- The need: a carriage runs between two rods on grooved rollers. This piece holds one roller and lets its axis shift sideways by at least 0.4 mm either way, to take up play.
- Carriage: a 10 mm thick deck. Measured down from its top face, it has a 10.5 mm recess, 2 mm deep, then an 8 mm hole through.
- Roller: hangs under the deck on an M5 screw, which enters from below and reaches 9 mm into the deck's thickness.
- Lock: an M4 set screw comes from the side, 6 mm below the top face.
- Plates are bolted flat on the top face, so nothing may stand above it. Setting must still be possible from below, and also from above before a plate is on.
- Load: 100 N along the roller's axis, acting up to 11 mm off it.
- 1,280 a year, dry workshop.

A round bush with its thread off centre does the job in one piece. The M5 thread is 0.5 mm out, so a quarter turn either way from the neutral position moves the roller 0.5 mm. More throw would thin the wall, which is already only 1 mm on the near side.

The body is 7.97 mm in the 8 mm hole, free to turn but with little tilt. It fills the 10 mm deck, so the side screw meets plain metal 6 mm down. A 10 mm head, 1.9 mm high, sits in the 2 mm recess. It takes the downward pull on a ledge and stays 0.1 mm under the face.

For setting from below, the tightened roller screw turns the bush with it. A slot 1.6 mm wide and 0.9 mm deep across the head serves from above.

I choose stainless 303. It turns freely off the bar at this number, needs no coating on a close fit, and holds a steel screw better than aluminium would.

The model, in build123d:

```python
"""Eccentric bush."""

from build123d import *

lead_in = 0.4
deck_z = 51
face_z = 61
bush_d = 8
bush_play = 0.03
bush_head_d = 10
bush_head = 1.9
throw = 0.5
bush_slot = 1.6
bush_slot_depth = 0.9
DOWN = (Align.CENTER, Align.CENTER, Align.MAX)


def drill(places, d, depth):
    """Holes that go down from each place."""
    with Locations(*places):
        Cylinder(d / 2, depth, align=DOWN, mode=Mode.SUBTRACT)


length = face_z - deck_z
with BuildPart() as bush:
    Cylinder((bush_d - bush_play) / 2, length, align=DOWN)
    chamfer(bush.edges().sort_by(Axis.Z)[0], lead_in)
    Cylinder(bush_head_d / 2, bush_head, align=DOWN)
    drill([(throw, 0, 0)], 5, length)
    Box(bush_head_d, bush_slot, bush_slot_depth, align=DOWN, mode=Mode.SUBTRACT)

result = bush.part
```
